One button on a handheld micropipette is turned to set the volume and pressed to pipette. Heights are from the drive adapter's underside, at rest, at the top setting.

- The adapter is 6 mm tall and 9.4 mm across, with four lugs 1.9 mm wide reaching 11.6 mm across. The button turns it, and slides 15.2 mm down past it.
- A 2.5 mm steel rod, knurled at its end, reaches up to 28 mm and moves with the button.
- A thumb cap snaps in and spins. Its 3 mm centre pad bears at 29.7 mm. Two fingers reach down to 23.7 mm, with barbs 11 mm across that catch at 25.2 mm.
- The button runs in a 14.6 mm hole whose rim is at 8 mm. A fixed nut, 10 mm across, ends 12.5 mm below the datum.
- Thumb push up to 30 N; gloves, ethanol, 121 °C steam.
- 20,000 a year.

The button must turn the adapter, slide over it and push the rod. I mould it in PP, which stands the steam and gives enough for the tool to strip from a small bead.

Four grooves 21.8 mm deep take the lugs. The adapter's 6 mm and the stroke's 15.2 mm leave about 0.6 mm at the end. The bore is 10.3 mm at the foot, because at full press it passes down over the 10 mm nut. Outside, 14.2 mm at the foot leaves 0.2 mm a side in the hole.

A central post with a blind 2.42 mm hole is pressed 6.2 mm on to the rod. The cap bears on the same post, so the thumb's push goes straight into the rod. Round the post is an open ring for the cap's fingers, with a 0.25 mm bead over their barbs.

Thirty finger grooves cover only the top 6.3 mm. At full press 6.6 mm still stands above the hole's rim, so they never enter it.

The model, in CadQuery:

```python
"""Plunger button."""

import cadquery as cq

DRAFT = 0.009  # slope of the outside, half a degree
LUGS, LUG_W, LUG_R = 4, 1.9, 5.8
BUTTON_Z, BUTTON_L, BUTTON_R, RIBS, RIB_L = 93.5, 29.8, 7.08, 30, 6.3
BUTTON_DECK, BEAD_DEPTH = 21.8, 4.5
ROD_D = 2.5
ROD_TOP_Z = 121.5


def section(*points):
    """A profile to revolve about z, from (radius, height) points."""
    return cq.Workplane("XZ").polyline(points).close()


top_r, floor, bead, rod_end, seat = BUTTON_R - DRAFT * BUTTON_L, BUTTON_DECK + 1.3, BUTTON_L - BEAD_DEPTH, ROD_TOP_Z - BUTTON_Z, ROD_D / 2 - 0.04
button = section(
    (5.15, 0), (BUTTON_R, 0), (top_r, BUTTON_L - 0.3), (top_r - 0.3, BUTTON_L), (5.6, BUTTON_L), (5.55, bead + 1.2), (5.3, bead + 0.5), (5.3, bead + 0.2), (5.55, bead), (5.53, floor),
    (2.6, floor), (2.5, BUTTON_L - 0.15), (0, BUTTON_L - 0.15), (0, rod_end), (seat, rod_end), (seat, BUTTON_DECK), (4.95, BUTTON_DECK),
).revolve(360, (0, 0, 0), (0, 1, 0))

# grooves for the adapter's lugs
grooves = (
    cq.Workplane("XY")
    .polarArray(LUG_R - 0.7, 0, 360, LUGS)
    .rect(2, LUG_W + 0.45)
    .extrude(BUTTON_DECK, taper=0.5)
)

# finger grooves
rib = cq.Solid.makeCone(0.42, 0.48, RIB_L)
ribs = (
    cq.Workplane("XY", origin=(0, 0, BUTTON_L - RIB_L))
    .polarArray(top_r + 0.15, 0, 360, RIBS)
    .eachpoint(lambda loc: rib.moved(loc))
)

result = button.cut(grooves).cut(ribs)
```
